A turbocharger's oil return screws into the top of an engine oil tank. This boss takes the fitting and leads the oil inside. Depths are from its seal face; its axis is vertical.

- Fitting: M10x1, 9 mm of full thread, tightened to 17 Nm with nothing held against it.
- Tank lid: 1 mm stainless 304, sloping. Its highest point near the boss is 16.3 mm down, 7 mm from the boss's axis.
- Inner plate: 0.6 mm stainless 304, 26 mm down. Boss and both sheets are joined for good, and the lid's joint is oil-tight.
- Below the lid there is room for 6 mm towards the strainer and 5.3 mm towards the wall, measured from the axis.
- Oil must leave below the plate, but above the highest hot oil level, 40 mm down.
- Oil to 130 °C; 3,000 a year.

The thread needs more metal round it than the room below the lid allows, so the boss is stepped. It is turned from stainless 304 bar, with face, bore and thread in one chucking.

The head is 14 mm across, with 2 mm of wall round the thread. It ends 16 mm down, just above the lid. Below it a 10.5 mm stem fits between strainer and wall, and is welded to both lid and plate. At 36 mm long, its mouth is below the plate and 4 mm above the oil.

The stem's bore settles the strength. With 7.5 mm, 17 Nm gives 101 MPa of shear, against 118 MPa at yield. The thread's 9 mm core bored straight through would give 163 MPa, so the bore narrows at the foot of the head. The thread is cut 12 mm deep, which leaves 3 mm for the tap's lead below the 9 mm of full thread.

The model, in FreeCAD:

```python
"""Turbo boss."""

import FreeCAD as App
import Part
from FreeCAD import Vector

THREAD_CHAMFER = 0.3
TURBO_D, TURBO_HEAD, TURBO_L, TURBO_STEM_D, TURBO_BORE = 14, 16, 36, 10.5, 7.5
TURBO_THREAD, TURBO_PITCH, TURBO_DEPTH = 10, 1, 9
TAP_LEAD = 3  # the thread runs out below its full depth

r, stem, core = TURBO_D / 2, TURBO_STEM_D / 2, (TURBO_THREAD - TURBO_PITCH) / 2
profile = [
    (TURBO_THREAD / 2, -THREAD_CHAMFER),
    (TURBO_THREAD / 2 + THREAD_CHAMFER, 0),
    (r - THREAD_CHAMFER, 0),
    (r, -THREAD_CHAMFER),
    (r, -TURBO_HEAD),
    (stem, -TURBO_HEAD - 0.5),
    (stem, -TURBO_L),
    (TURBO_BORE / 2, -TURBO_L),
    (TURBO_BORE / 2, 0.55 - TURBO_HEAD),
    (core, 1 - TURBO_HEAD),
    (core, -TURBO_DEPTH - TAP_LEAD),
    (TURBO_THREAD / 2, -TURBO_DEPTH - TAP_LEAD),
]
wire = Part.makePolygon([Vector(x, 0, z) for x, z in profile + profile[:1]])
boss = Part.Face(wire).revolve(Vector(0, 0, 0), Vector(0, 0, 1), 360)

result = boss
Part.show(result)
```
